A cooker that weighs its contents stands beside an ingredient feeder, and two of these parts keep the pair in line so that food lands in the pan. Measure from the centre of one cooker foot, on the worktop. The rubber foot is about 21.5 mm across up to 4 mm high. Above 5 mm comes the cooker's plastic leg, about 22.3 mm across, which belongs to the weighed side and must never be touched. The feeder's near wall is 35 mm from the foot's centre. Its flat underside is 10 mm above the worktop, and takes two 3.5 mm screws, 48 and 68 mm from the foot's centre. The user lowers the cooker into place from above. Loads are only sideways nudges; spills and wiping are normal. 40,000 are needed a year.

Only the rubber foot may be touched, so the bore has two diameters. A lip of 24 mm, 2.5 mm high, surrounds the foot with about 1.3 mm of play. Above it the bore opens to 28.5 mm, which leaves 3.1 mm round the leg. Even with the foot pushed against the lip, the leg is still 1.8 mm clear, and the weight reading isn't disturbed.

The ring is 48 mm across and 11 mm high, with a rounded top edge. A tongue 28 mm wide and 10 mm high runs from it under the feeder and takes both screws, so the ring can't swivel.

Loads are small and the part lies away from the heat, so ABS is enough. It is hollow from below, with walls of 2 to 2.5 mm and about 4 mm at the lip, which keeps sinks in the thick-looking shape small. The screw heads sit up inside the tongue, clear of the worktop.

The part in FreeCAD (millimetres):

```python
"""Locating ring."""

import math
import FreeCAD as App
import Part
from FreeCAD import Vector

WALL = 2.5
DRAFT = 1
COVE = 1.2
CLEAR = {2.2: 2.5, 2.9: 3.3, 3.5: 3.9, 4.2: 4.6, 3: 3.4, 4: 4.5, 5: 5.5}
FEEDER_AT = (-245, -30, 272)
FEEDER_FLOOR = -262
RING_D = 48
RING_H = 11
RING_SCREWS = (-48, -68)
RING_BORE, RING_LIP_D, RING_LIP_H = 28.5, 24, 2.5  # only the lip can touch, and only the rubber foot under the load cell: the weighed leg stays free


def outline(x0, x1, y0, y1, z, r):
    """A closed rectangle at height z with corners of radius r, drawn anticlockwise."""
    k = r * (1 - math.sqrt(0.5))
    edges = [
        Part.LineSegment(Vector(x0 + r, y0, z), Vector(x1 - r, y0, z)),
        Part.Arc(Vector(x1 - r, y0, z), Vector(x1 - k, y0 + k, z), Vector(x1, y0 + r, z)),
        Part.LineSegment(Vector(x1, y0 + r, z), Vector(x1, y1 - r, z)),
        Part.Arc(Vector(x1, y1 - r, z), Vector(x1 - k, y1 - k, z), Vector(x1 - r, y1, z)),
        Part.LineSegment(Vector(x1 - r, y1, z), Vector(x0 + r, y1, z)),
        Part.Arc(Vector(x0 + r, y1, z), Vector(x0 + k, y1 - k, z), Vector(x0, y1 - r, z)),
        Part.LineSegment(Vector(x0, y1 - r, z), Vector(x0, y0 + r, z)),
        Part.Arc(Vector(x0, y0 + r, z), Vector(x0 + k, y0 + k, z), Vector(x0 + r, y0, z)),
    ]
    return Part.Wire([e.toShape() for e in edges])


def brick(x0, x1, y0, y1, z0, z1, r, draft=DRAFT):
    """A rounded block from z0 to z1, narrowing by the draft as it goes."""
    t = abs(z1 - z0) * math.tan(math.radians(draft))
    base = outline(x0, x1, y0, y1, z0, r)
    tip = outline(x0 + t, x1 - t, y0 + t, y1 - t, z1, r - t)
    return Part.makeLoft([base, tip], True, True)


def peg(d, z0, z1, at=(0, 0), draft=DRAFT):
    """A round pin, d across at z0, narrowing toward z1."""
    base, way = Vector(*at, z0), Vector(0, 0, z1 - z0)
    tip = d / 2 - abs(z1 - z0) * math.tan(math.radians(draft))
    if draft:
        return Part.makeCone(d / 2, tip, abs(z1 - z0), base, way)
    return Part.makeCylinder(d / 2, abs(z1 - z0), base, way)


def rod(d, z0, z1, at=(0, 0)):
    return peg(d, z0, z1, at, 0)


def rounded(solid, z, r):
    """The solid with the edges of its end face at z rounded."""
    return solid.makeFillet(r, [e for e in solid.Edges if abs(e.CenterOfMass.z - z) < 0.01])


def ring_bore():
    lip, r = RING_LIP_D / 2, RING_BORE / 2
    corners = [(lip - 0.05, 0), (lip, RING_LIP_H), (r - 0.15, RING_LIP_H + 1.5), (r, RING_H)]
    return [Part.makeCone(r0, r1, z1 - z0, Vector(0, 0, z0)) for (r0, z0), (r1, z1) in zip(corners, corners[1:])]


floor = FEEDER_AT[2] + FEEDER_FLOOR
ring = rounded(peg(RING_D, 0, RING_H, draft=3), RING_H, 2)
ring = ring.fuse(brick(RING_SCREWS[1] - 10, -8, -14, 14, 0, floor, 8)).removeSplitter()

for tool in ring_bore():
    ring = ring.cut(tool)

ring_hollow = peg(RING_D - 2 * WALL, 0, RING_H - WALL, draft=3).cut(peg(RING_BORE + 4, RING_H, 0))
ring = ring.cut(rounded(ring_hollow, RING_H - WALL, COVE))

arm_hollow = brick(RING_SCREWS[1] - 10 + WALL, -10, WALL - 14, 14 - WALL, 0, floor - WALL, 8 - WALL)
ring = ring.cut(rounded(arm_hollow, floor - WALL, COVE).cut(peg(RING_BORE + 8, RING_H, 0)))

for u in RING_SCREWS:
    ring = ring.cut(rod(CLEAR[3.5], floor - WALL, floor, (u, 0)))

result = ring.removeSplitter()
Part.show(result)
```
